People slap an emergency stop button hard, and on this robot it sits in the sloping wall of a formed ABS cover only 3 mm thick, so something behind the wall must spread the blow. From the button's axis, the wall has a round 22.3 mm hole and is bowed sideways to a radius of about 1,275, with 0.4 mm allowed for a joint; the button is a 22 mm type with the locating notch of IEC 60947-5-1, a fixing ring 29 across, and a limit of 5 mm for everything clamped between collar and ring. The volume is 50 a year, indoors.

The clamping limit decides the thickness: 5 less the 3 mm wall and 0.4 joint leaves 1.6, so the plate is 1.5. At that thickness it has to be a stiff material. Aluminium 5052 gives 70 × 1.5³ = 236 against 2.3 × 3³ = 62 for the ABS wall, nearly four times its bending stiffness.

At 56 × 44 with 6 mm corners it reaches well past the 29 mm fixing ring, and the load enters the wall over a wide area. It stays flat: over 56 mm the wall bows by 0.3, which the glue fills.

The hole is 22.3 with a notch 3.2 wide. The cover's own hole is plain, so it must be filed out to match before the button goes in, with this notch to guide the file. The button also fits 2 mm panels, so its lug is no longer than that and ends inside the 3 mm wall, short of the plate: the notch filed in the cover is what keeps it from turning. Everything is a flat outline, cut by laser.

The model, in build123d:

```python
"""Stop plate."""

from build123d import *

PANEL_HOLE = 22.3  # IEC 60947-5-1 panel switches
STOP_PLATE = (56, 44, 1.5)


def rounded(points, radii):
    """A polygon with rounded corners; one radius for all, or one for each."""
    radii = radii if isinstance(radii, (list, tuple)) else [radii] * len(points)
    face = Face(Wire.make_polygon(points))
    if face.normal_at().Z < 0:
        face = Face(Wire.make_polygon(points[::-1]))
    for point, radius in zip(points, radii):
        if radius:
            face = face.fillet_2d(radius, [face.vertices().sort_by_distance(point)[0]])
    return face


def span(u0, u1, v0, v1, radius=0):
    """A rectangle between two pairs of limits."""
    return rounded([(u0, v0), (u1, v0), (u1, v1), (u0, v1)], radius)


def holes(points, d):
    """Round cut-outs in the open sketch."""
    with Locations(points):
        Circle(d / 2, mode=Mode.SUBTRACT)


with BuildPart() as plate:
    with BuildSketch():
        RectangleRounded(*STOP_PLATE[:2], 6)
        holes([(0, 0)], PANEL_HOLE)
        add(span(-1.6, 1.6, 0, 12.95), mode=Mode.SUBTRACT)  # IEC 60947-5-1 locating notch
    extrude(amount=STOP_PLATE[2])

result = plate.part
```
